- Dry housing for a pool robot's two motors and control board: 3 m of chlorinated or salt water, 13 to 35 °C.
- Millimetres from the robot's middle at pool-floor level; x right, y back, z up.
- Cover: face at z 188, 244 × 109, centred on x 10. Screws at x −65, −15, 35, 85 with y ±49.8, and at x −106.3, 126.3 with y ±38.4. Locating holes 4.2 at x 0, y ±49.8. O-ring 190 × 3.
- Pump motor, hung from the cover: 76 across, down to z 94.
- Drive motor along x at z 62: 42 across, x 10.5 to its cap's face at x 129; cap screws ±22 square; O-ring 45 × 2 in the cap's face, which seals on the box.
- Board: holes ±33, ±27 about x −54; underside z 51.
- Chassis floor: z 31, screws at x ±42, y ±30.
- Left: keyed socket, 16 across, z 108; cable clamp's feet at x −116.5, z 160, screws y ±12.5.
- 20,000 a year.

Water at 3 m presses on every wall with 0.03 MPa, and the seal must stay tight while they bow. Glass-filled PBT is stiff and takes up little water, and injection moulding forms the tub with all its posts at once.

Walls are 3.5 mm. The long ones clear the pump motor by about 1.7 mm low down, which is the room they have to bow.

The O-ring's groove is 4 mm wide and 2.3 mm deep, a 23 percent squeeze. It lies right over the wall's outer face, where a 4.5 mm flange alone would leave 2.2 mm of plastic. A bead 6 mm deep, with a 3 mm root radius, leaves 3.7 mm there and carries the wall round the groove.

On the right, a ring with ribs brings the wall out to the drive cap's face. Twelve bosses take the cover's screws, and two 4 mm pegs place it.

The tub draws upward with 0.8 degrees of taper; one slide at each end forms the side openings.

The part in CadQuery (millimetres):

```python
"""Motor box."""

import math
import cadquery as cq

DRAFT = 1
WALL = 3  # shell and chassis
SMALL, MEDIUM, LARGE = 2.9, 3.5, 4.2  # thread-forming screws
PILOT = {SMALL: 2.3, MEDIUM: 2.8, LARGE: 3.3}
CABLE_X = -120
CABLE_D = 8
DRIVE_Z = 62
SADDLE_SCREW_Y = 12.5
FLOOR_Z = 28
BOX_X, BOX_HALF, BOX_Z, BOX_R, BOX_WALL, BOX_DRAFT, BOX_FLANGE, BOX_FLANGE_THICK = (-102, 122), 44.5, (35, 188), 12, 3.5, 0.8, 10, 4.5
BOX_SCREW_OUT, BOX_SCREW_X, BOX_DOWEL_D = 5.3, (-65, -15, 35, 85), 4
BOX_FEET = [(x, y) for x in (42, -42) for y in (30, -30)]
GASKET_GROOVE = (4, 2.3)
BOX_BEAD_PROUD, BOX_BEAD_DEEP, BOX_BEAD_ROOT_R = 4, 6, 3  # the bead carries the full wall round the gasket's groove
SOCKET_Z, SOCKET_D, SOCKET_FLAT, CLAMP_Z = 108, 16, 7.2, 160
GEARMOTOR_D = 42
GEARMOTOR_X = (10.5, 78.5, 129)
CAP_X = (GEARMOTOR_X[2], 133.5, 141, 147)
CAP_SCREW = 22
BOARD_AT = (-54, 0, 51)
BOARD_HOLE = (33, 27)


def tan(angle):
    return math.tan(math.radians(angle))


def polar(radius, angle):
    return radius * math.cos(math.radians(angle)), radius * math.sin(math.radians(angle))


def corners(x, y):
    return [(sx * x, sy * y) for sx in (1, -1) for sy in (-1, 1)]


def both_sides(points):
    """Points on the +y side, and their mirror images back on the -y side."""
    return points + [(x, -y) for x, y in points[::-1]]


def pegs(points, way, d, length, draft=DRAFT):
    """Round pins that start with diameter d at the points and narrow along their way."""
    pin = cq.Solid.makeCone(d / 2, d / 2 - length * tan(draft), length, cq.Vector(0, 0, 0), cq.Vector(*way))
    return cq.Workplane("XY").pushPoints(points).eachpoint(lambda loc: pin.moved(loc))


def block(xs, ys, zs, r=0, draft=DRAFT):
    """A box with corner radius r that has its sizes at zs[0] and narrows toward zs[1]."""
    def rim(z, less):
        sketch = cq.Sketch().rect(xs[1] - xs[0] - 2 * less, ys[1] - ys[0] - 2 * less)
        if r:
            sketch = sketch.vertices().fillet(r - less)
        return sketch.moved(cq.Location(cq.Vector(sum(xs) / 2, sum(ys) / 2, z)))
    return cq.Workplane("XY").placeSketch(rim(zs[0], 0), rim(zs[1], abs(zs[1] - zs[0]) * tan(draft))).loft(ruled=True)


UP, DOWN, OUT, IN = (0, 0, 1), (0, 0, -1), (1, 0, 0), (-1, 0, 0)


def along_x(solid):
    """A solid drawn along z, laid along x: its x becomes y, its y becomes z."""
    return solid.rotate((0, 0, 0), (1, 1, 1), 120)


CORNER_SCREW = polar(BOX_R + BOX_SCREW_OUT, 20)
BOX_SCREWS = both_sides([(x, BOX_HALF + BOX_SCREW_OUT) for x in BOX_SCREW_X] + [(x + s * (CORNER_SCREW[0] - BOX_R), BOX_HALF - BOX_R + CORNER_SCREW[1]) for x, s in zip(BOX_X, (-1, 1))])
BOX_DOWELS = both_sides([(0, BOX_HALF + BOX_SCREW_OUT)])
CLAMP_X = CABLE_X + CABLE_D / 2 - 0.5
CAP_SCREWS = [(CAP_X[0], y, DRIVE_Z + z) for y, z in corners(CAP_SCREW, CAP_SCREW)]
CLAMP_SCREWS = [(CLAMP_X, s * SADDLE_SCREW_Y, CLAMP_Z) for s in (1, -1)]
BOARD_SCREWS = [(BOARD_AT[0] + x, y) for x, y in corners(*BOARD_HOLE)]


def at_height(points, z):
    return [(x, y, z) for x, y in points]


def box_rim(grow, zs, draft=BOX_DRAFT):
    return block((BOX_X[0] - grow, BOX_X[1] + grow), (-BOX_HALF - grow, BOX_HALF + grow), zs, BOX_R + grow, draft)


def gasket_groove():
    (wide, deep), top = GASKET_GROOVE, BOX_Z[1]
    return box_rim(wide / 2, (top, top - deep), 2).cut(box_rim(-wide / 2, (top, top - deep), -2))


low, top = BOX_Z
floor, (left, right) = low + BOX_WALL, (BOX_X[0] + 2, BOX_X[1] - 4)

# body, flange and bead, with the bead's root rounded
bead_root = cq.selectors.BoxSelector(
    (BOX_X[0] - 1, -BOX_HALF - 1, top - BOX_BEAD_DEEP - 1),
    (BOX_X[1] + 1, BOX_HALF + 1, top - BOX_BEAD_DEEP + 1),
    boundingbox=True,
)
tub = (
    box_rim(0, (top, low))
    .union(box_rim(BOX_FLANGE, (top, top - BOX_FLANGE_THICK)))
    .union(box_rim(BOX_BEAD_PROUD, (top, top - BOX_BEAD_DEEP)))
    .edges(bead_root)
    .fillet(BOX_BEAD_ROOT_R)
)

# gearmotor's boss, with the cap's screw bosses tied to it
tub = tub.union(pegs([(CAP_X[0], 0, DRIVE_Z)], IN, GEARMOTOR_D + 9.4, CAP_X[0] - right, -DRAFT))
tie = along_x(block((GEARMOTOR_D / 2 + 2, CAP_SCREW * math.sqrt(2)), (-1.3, 1.3), (right, CAP_X[0])))
for angle in (45, 135, 225, 315):
    tub = tub.union(tie.rotate((0, 0, 0), (1, 0, 0), angle).translate((0, 0, DRIVE_Z)))
tub = tub.union(pegs(CAP_SCREWS, IN, 2 * MEDIUM + 0.2, CAP_X[0] - right, -DRAFT))

# cable clamp's bosses, web and gussets
gusset = (
    cq.Workplane("YZ", origin=(left, 0, 0))
    .rect(2.8, 30)
    .workplane(offset=CLAMP_X - left)
    .rect(2.2, 6)
    .loft(ruled=True)
)
tub = tub.union(along_x(block((-SADDLE_SCREW_Y, SADDLE_SCREW_Y), (CLAMP_Z - 1.4, CLAMP_Z + 1.4), (left, CLAMP_X), draft=0.6)))
tub = tub.union(pegs(CLAMP_SCREWS, OUT, 2 * MEDIUM + 0.2, left - CLAMP_X, -DRAFT))
for s in (1, -1):
    tub = tub.union(gusset.translate((0, s * SADDLE_SCREW_Y, CLAMP_Z)))

# inside and gasket's groove
tub = tub.cut(box_rim(-BOX_WALL, (top, floor))).cut(gasket_groove())

# lid's screw bosses and dowels, feet, board's posts
tub = (
    tub.union(pegs(at_height(BOX_SCREWS, top - 3), DOWN, 2 * MEDIUM, 11, 0.6))
    .union(pegs(at_height(BOX_DOWELS, top), UP, BOX_DOWEL_D, 3, 3))
    .union(pegs(at_height(BOX_FEET, low), DOWN, 2 * LARGE + 0.6, low - FLOOR_Z - WALL))
    .union(pegs(at_height(BOX_FEET, floor), UP, 2 * LARGE + 0.6, 9))
    .union(pegs(at_height(BOARD_SCREWS, floor), UP, 2 * SMALL + 0.6, BOARD_AT[2] - floor))
)

# screw holes from above and below
tub = (
    tub.cut(pegs(at_height(BOX_SCREWS, top), DOWN, PILOT[MEDIUM] + 0.1, 12, 0.5))
    .cut(pegs(at_height(BOX_FEET, FLOOR_Z + WALL), UP, PILOT[LARGE] + 0.15, 14, 0.5))
    .cut(pegs(at_height(BOARD_SCREWS, BOARD_AT[2]), DOWN, PILOT[SMALL] + 0.1, BOARD_AT[2] - floor, 0.5))
)

# on +x the gearmotor's way in and the cap's screw holes; on -x the socket's keyed hole and the clamp's screw holes
socket = pegs([(BOX_X[0] + 6, 0, SOCKET_Z)], IN, SOCKET_D + 0.2, 8, -DRAFT).intersect(
    along_x(block((-12, 12), (SOCKET_Z - 12, SOCKET_Z + SOCKET_FLAT + 0.3), (BOX_X[0] - 2, BOX_X[0] + 6)))
)
tub = (
    tub.cut(pegs([(BOX_X[1] - 8, 0, DRIVE_Z)], OUT, GEARMOTOR_D + 1, 20, -0.6))
    .cut(pegs(CAP_SCREWS, IN, PILOT[MEDIUM] + 0.1, 10, 0.5))
    .cut(socket)
    .cut(pegs(CLAMP_SCREWS, OUT, PILOT[MEDIUM] + 0.15, 14.5, 0.5))
)

result = tub
```
